Body of a two-jaw air gripper, 1,500 a year, up to 35 thick. Datum: middle of the mounting face; X is jaw travel, Z up. Steel jaws slide out to X ±31.5, Z 34.1 to 46.9; their side grooves, centred at Z 40.3 with 30° flanks and floors 8.8 apart, pass on 25 Nm. A wedge with 3.15 mm keys to Y ±6.5 lifts 5 mm from Z 34.2. Below sit a bush (10.03 js6 seat) and 16.2 mm spring, both shouldered at Z 31.5, and an oblong piston, 30.7x17.7, reaching Z 23.7 at 7 bar. Lid: M2 at (±6, ±9). Base cover, 3.9 thick: M2.5 at (±7.5, 12.4), (-7.5, -12.4), (4.5, -12.4); air at (-11.5, ±11.1) opens, at (10.6, -11.7) shuts. Customers use four M4 from below or four M3 from above on 35x22, or two M3 cross screws 35 apart at Z 31.5, with 6 mm sleeves; M5 ports, both faces; in the +Y face an M3 purge port at X -9, Z 41, and 4 mm switches at X ±3.

The jaws need a long, hard guide and the rest needs little, so the head is 65 mm long from Z 30 up and the body below only 42 mm. I mill it from 7075-T6. The guide is one straight channel, open at both ends, so it can be broached. Its ribs stand 2.5 mm out of the walls, and hard anodising gives steel a surface to run on.

The bore is 31 x 18 mm, 0.15 mm clear of the piston and lapped for its seal, with a 30° lead-in at the mouth. In a body 30 mm thick it stays 1.6 mm from the switch slots. Its roof at Z 24 lies under the port threads, and a 16.8 mm pocket takes the spring on to Z 31.5.

Opening air goes down two straight risers to the base cover. Shutting air enters through the roof. The M3 cross holes meet the vertical mounting holes well above their M4 threads, so M4 screws from below do not foul the cross screws. M3 screws from above run through the same crossings and do foul them, so a customer uses one set or the other.

The part in CadQuery (millimetres):

```python
"""Housing."""

from math import cos, radians, tan
import cadquery as cq

HEAD_L, THICK, HEIGHT = 65, 30, 47
FACET_L, FACET_H, HEAD_R = 3.5, 1, 1.5  # the head's corners
BODY_L, BODY_H, BODY_R = 42, 30, 0.5
WAIST_DEPTH, WAIST_FLOOR, WAIST_RIM, WAIST_R, WAIST_RIM_R = 1.5, 10, 15.6, 4.5, 2
FACE_Y = THICK / 2
LEAD = 0.3  # lead-in chamfers
SEAL_LEAD, SEAL_LEAD_ANGLE = 0.4, 30  # lead-ins that a seal passes
SEAL_LEAD_H = SEAL_LEAD / tan(radians(SEAL_LEAD_ANGLE))
EDGE = 0.2  # broken edges
GUIDE_W, FLOOR_Z = 14, 34
RIB_Z, RIB_GAP, RIB_TIP, RIB_ANGLE = 40.3, 9, 4.5, 30
BORE_L, BORE_W, ROOF_Z = 31, 18, 24  # lapped to Ra 0.4; its roof lies under the ports' threads
SEAT_D, SEAT_Z = 16.8, 31.5  # the spring's pocket in the roof
RISER_RING, PORT_RING, FACE_CORD, FACE_GLAND = 2.5, 3, 1, 0.75  # O-rings between flat faces
BUSH_SEAT = 10
KEYWAY_W = 3.2
KEY_Y = 6.5
RECESS_H, RECESS_L = 4, 28
RECESS_LAND, RECESS_R = 2.2, 3.5
COVER_SCREW_X, COVER_SCREW_Y = 7.5, 12.4
KEYED_SCREW_X = 4.5  # one screw at the back stands out of the pattern, so the cover fits one way round only
COVER_SCREWS = [(COVER_SCREW_X, COVER_SCREW_Y), (-COVER_SCREW_X, COVER_SCREW_Y), (-COVER_SCREW_X, -COVER_SCREW_Y), (KEYED_SCREW_X, -COVER_SCREW_Y)]
COVER_THREAD = 7.6
PORT_X, PORT_Z, PORT_THREAD = 12, 27, 5.7  # M5 to ISO 16030, with 4.5 of full thread
RISER_X, RISER_Y, RISER_D, RISER_Z = 11.5, 11.1, 2.5, 26.5
RISER_SINK, RISER_THREAD = 2.2, 3.8  # A's front riser ends in a sunk M3 plug
CROSS_D, CROSS_L, CROSS_THREAD = 1.6, 12, 2.7  # cross drillings behind the M2 plugs
A_CROSS_X = 10.7
A_CROSS_Z = 31
INLET_X, INLET_Y, INLET_D, INLET_Z = 11.5, 3, 4.5, 32  # A's way in through the roof
BACK_INLET_L = 17
BASE_PORT_A = (10.6, -11.7)
PORT_SEAT = PORT_RING + 2 * FACE_CORD
RISER_SEAT = RISER_RING + 2 * FACE_CORD
B_RISERS = [(-RISER_X, RISER_Y), (-RISER_X, -RISER_Y)]
PURGE_X, PURGE_Z, PURGE_THREAD = -9, 41, 3.8  # M3
MOUNT_X, MOUNT_Y = 17.5, 11
MOUNT_CBORE, MOUNT_CBORE_H = 5.8, 9  # for M3 heads to ISO 4762
MOUNT_SEAT, MOUNT_SEAT_H, MOUNT_THREAD = 6, 2.5, 11  # 6 H7 for centring sleeves, M4 below them
SIDE_MOUNT_Z, SIDE_CBORE, SIDE_CBORE_H = 31.5, 6, 7  # for M3 heads
SLOT_X, SLOT_Y, SLOT_D, SLOT_MOUTH = 3, 12.7, 4.2, 3.2
LID_SCREW_X = 6
LID_SCREW_Y = 9
LID_THREAD = 4.7
LID_THREAD_SINK = 0.4
PITCH = {2: 0.4, 2.5: 0.45, 3: 0.5, 4: 0.7, 5: 0.8}
CORE = {2: 1.6, 2.5: 2.05, 3: 2.5, 4: 3.3, 5: 4.2}
CLEAR = {2.5: 2.7, 3: 3.4}


def four(x, y):
    return [(x, y), (-x, y), (-x, -y), (x, -y)]


def facing(at, way):
    """A place on a face whose outward normal is way."""
    return cq.Location(cq.Plane(origin=at, normal=way))


def front(x, z):
    return facing((x, FACE_Y, z), (0, 1, 0))


def back(x, z):
    return facing((x, -FACE_Y, z), (0, -1, 0))


def top(x, y):
    return facing((x, y, HEIGHT), (0, 0, 1))


def under(x, y, z=0):
    return facing((x, y, z), (0, 0, -1))


def core_depth(size, depth):
    """How deep the core hole of a blind thread is drilled."""
    return round(depth + 1.6 * PITCH[size], 1)


def drilled(d, depth, lead=0):
    """A hole down from the origin, with its lead-in."""
    r = d / 2
    mouth = [(r + lead, 0), (r, -lead)] if lead else [(r, 0)]
    profile = [(0, 0), *mouth, (r, -depth), (0, -depth)]
    return cq.Workplane("XZ").polyline(profile).close().revolve(360, (0, 0), (0, 1))


def pointed(d, depth):
    """A hole that ends in the point of its 118 degree drill."""
    r = d / 2
    profile = [(0, 0), (r, 0), (r, -depth), (0, -depth - r / tan(radians(59)))]
    return cq.Workplane("XZ").polyline(profile).close().revolve(360, (0, 0), (0, 1))


def tapped(size, depth, lead=0):
    """A blind thread and its core hole, down from the origin."""
    return drilled(size, depth, lead).union(pointed(CORE[size], core_depth(size, depth)))


def holes(places, *tools):
    """The tools, set at each of the places."""
    return cq.Workplane().newObject([tool.val().moved(place) for tool in tools for place in places])


def guide_side(flank, free):
    """One side of the guide's section from floor to top, about the rib's centre line, drawn in by the play."""
    wall, tip, a = GUIDE_W / 2 - free, RIB_GAP / 2 - free, radians(RIB_ANGLE)
    rise = lambda y: RIB_TIP / 2 + (y - RIB_GAP / 2) * tan(a) + flank / cos(a)
    return [(wall, FLOOR_Z - RIB_Z + free), (wall, -rise(wall)), (tip, -rise(tip)), (tip, rise(tip)), (wall, rise(wall)), (wall, HEIGHT - RIB_Z - free)]


def guide_section(flank=0, free=0):
    side = guide_side(flank, free)
    return side + [(-y, z) for y, z in reversed(side)]


def lower_body():
    """The lower body, with a waist in each narrow side."""
    x = BODY_L / 2
    side = [(x, -FACE_Y), (x, -WAIST_RIM / 2), (x - WAIST_DEPTH, -WAIST_FLOOR / 2), (x - WAIST_DEPTH, WAIST_FLOOR / 2), (x, WAIST_RIM / 2), (x, FACE_Y)]
    return (
        cq.Workplane("XY")
        .polyline(side + [(-u, -v) for u, v in side])
        .close()
        .extrude(BODY_H)
        .edges("|Z")
        .filter(lambda e: abs(abs(e.Center().y) - WAIST_FLOOR / 2) < 0.01)
        .fillet(WAIST_R)
        .edges("|Z")
        .filter(lambda e: abs(abs(e.Center().y) - WAIST_RIM / 2) < 0.01)
        .fillet(WAIST_RIM_R)
        .edges("|Z")
        .filter(lambda e: abs(e.Center().y) > FACE_Y - 0.01)
        .fillet(BODY_R)
    )


def head():
    """The head, with a shallow facet and a round at each corner."""
    x = HEAD_L / 2
    end = [(x - FACET_L, -FACE_Y), (x, FACET_H - FACE_Y), (x, FACE_Y - FACET_H), (x - FACET_L, FACE_Y)]
    return (
        cq.Workplane("XY", origin=(0, 0, BODY_H))
        .polyline(end + [(-u, -v) for u, v in end])
        .close()
        .extrude(HEIGHT - BODY_H)
        .edges("|Z")
        .filter(lambda e: abs(e.Center().x) > x - FACET_L / 2)
        .fillet(HEAD_R)
    )


def recess():
    """The base cover's recess: straight at the faces, swelling round the ends of the bore."""
    land = 2 * RECESS_LAND
    return (
        cq.Workplane("XY")
        .rect(RECESS_L, THICK)
        .extrude(RECESS_H)
        .union(cq.Workplane("XY").slot2D(BORE_L + land, BORE_W + land).extrude(RECESS_H))
        .edges("|Z")
        .filter(lambda e: 1 < abs(e.Center().y) < MOUNT_Y)
        .fillet(RECESS_R)
    )


housing = lower_body().union(head()).edges("<Z or >Z").chamfer(EDGE)

# Guide channel with a lead-in at each mouth, and the wedge's keyways
housing = housing.cut(
    cq.Workplane("YZ", origin=(0, 0, RIB_Z)).polyline(guide_section()).close().extrude(HEAD_L / 2, both=True)
)
for way in (1, -1):
    housing = housing.cut(
        cq.Workplane("YZ", origin=(way * HEAD_L / 2, 0, RIB_Z))
        .polyline(guide_section(-LEAD, -LEAD))
        .close()
        .workplane(offset=-way * 2 * LEAD)
        .polyline(guide_section(LEAD, LEAD))
        .close()
        .loft()
    )
housing = housing.cut(
    cq.Workplane("XY", origin=(0, 0, FLOOR_Z)).slot2D(2 * KEY_Y + KEYWAY_W, KEYWAY_W, 90).extrude(HEIGHT - FLOOR_Z)
)

# Cover recess, cylinder, spring pocket and the bush's seat
housing = (
    housing.cut(recess())
    .cut(cq.Workplane("XY").slot2D(BORE_L, BORE_W).extrude(ROOF_Z))
    .cut(
        cq.Workplane("XY", origin=(0, 0, RECESS_H))
        .slot2D(BORE_L + 2 * SEAL_LEAD, BORE_W + 2 * SEAL_LEAD)
        .extrude(2 * SEAL_LEAD_H, taper=SEAL_LEAD_ANGLE)
    )
    .cut(holes([under(0, 0, ROOF_Z)], drilled(SEAT_D, SEAT_Z - ROOF_Z, LEAD)))
    .cut(holes([under(0, 0, SEAT_Z)], drilled(BUSH_SEAT, FLOOR_Z - SEAT_Z, LEAD)))
)

# Sensor grooves, with broken edges
housing = housing.cut(
    cq.Workplane("XY")
    .pushPoints([(SLOT_X, SLOT_Y), (-SLOT_X, SLOT_Y)])
    .circle(SLOT_D / 2)
    .extrude(HEIGHT)
    .pushPoints([(SLOT_X, SLOT_Y + SLOT_D / 2), (-SLOT_X, SLOT_Y + SLOT_D / 2)])
    .rect(SLOT_MOUTH, SLOT_D)
    .extrude(HEIGHT)
    .pushPoints([(SLOT_X, FACE_Y), (-SLOT_X, FACE_Y)])
    .polygon(4, SLOT_MOUTH + 2 * EDGE)
    .extrude(HEIGHT)
)

# Mounting holes: M4 from the base, M3 through from the top and from the port face; sleeve seats in the base and the back
mounts = four(MOUNT_X, MOUNT_Y)
housing = (
    housing.cut(holes([top(x, y) for x, y in mounts], drilled(MOUNT_CBORE, MOUNT_CBORE_H), drilled(CORE[4], HEIGHT)))
    .cut(holes([under(x, y) for x, y in mounts], drilled(MOUNT_SEAT, MOUNT_SEAT_H, EDGE), drilled(4, MOUNT_THREAD)))
    .cut(
        holes(
            [front(MOUNT_X, SIDE_MOUNT_Z), front(-MOUNT_X, SIDE_MOUNT_Z)],
            drilled(SIDE_CBORE, SIDE_CBORE_H, EDGE),
            drilled(CLEAR[3], THICK),
        )
    )
    .cut(holes([back(MOUNT_X, SIDE_MOUNT_Z), back(-MOUNT_X, SIDE_MOUNT_Z)], drilled(MOUNT_SEAT, MOUNT_SEAT_H, EDGE)))
)

# Threads of the two covers
housing = housing.cut(holes([under(x, y, RECESS_H) for x, y in COVER_SCREWS], tapped(2.5, COVER_THREAD))).cut(
    holes([top(x, y) for x, y in four(LID_SCREW_X, LID_SCREW_Y)], tapped(2, LID_THREAD, LID_THREAD_SINK))
)

# Ports A and B on both faces
housing = housing.cut(
    holes([side(x, PORT_Z) for side in (front, back) for x in (PORT_X, -PORT_X)], tapped(5, PORT_THREAD, EDGE))
)

# A: from the front up a riser, across and down through the roof; from the back straight in
housing = (
    housing.cut(holes([under(RISER_X, RISER_Y, RECESS_H)], drilled(CLEAR[3], RISER_SINK)))
    .cut(
        holes(
            [under(RISER_X, RISER_Y, RECESS_H + RISER_SINK)],
            pointed(RISER_D, A_CROSS_Z - RECESS_H - RISER_SINK),
            drilled(3, RISER_THREAD),
        )
    )
    .cut(holes([front(A_CROSS_X, A_CROSS_Z)], drilled(2, CROSS_THREAD), drilled(CROSS_D, CROSS_L)))
    .cut(holes([under(INLET_X, INLET_Y, ROOF_Z)], drilled(INLET_D, INLET_Z - ROOF_Z)))
    .cut(holes([back(PORT_X, PORT_Z)], drilled(CORE[3], BACK_INLET_L)))
)

# Risers to the base cover, each with its O-ring's seat: one for A's hoseless port, one from each port B
riser = pointed(RISER_D, RISER_Z - RECESS_H)
housing = housing.cut(holes([under(*BASE_PORT_A, RECESS_H)], riser, drilled(PORT_SEAT, FACE_GLAND))).cut(
    holes([under(x, y, RECESS_H) for x, y in B_RISERS], riser, drilled(RISER_SEAT, FACE_GLAND))
)

# Purge port into the guide
housing = housing.cut(holes([front(PURGE_X, PURGE_Z)], tapped(3, PURGE_THREAD, EDGE), drilled(CROSS_D, FACE_Y)))

result = housing
```
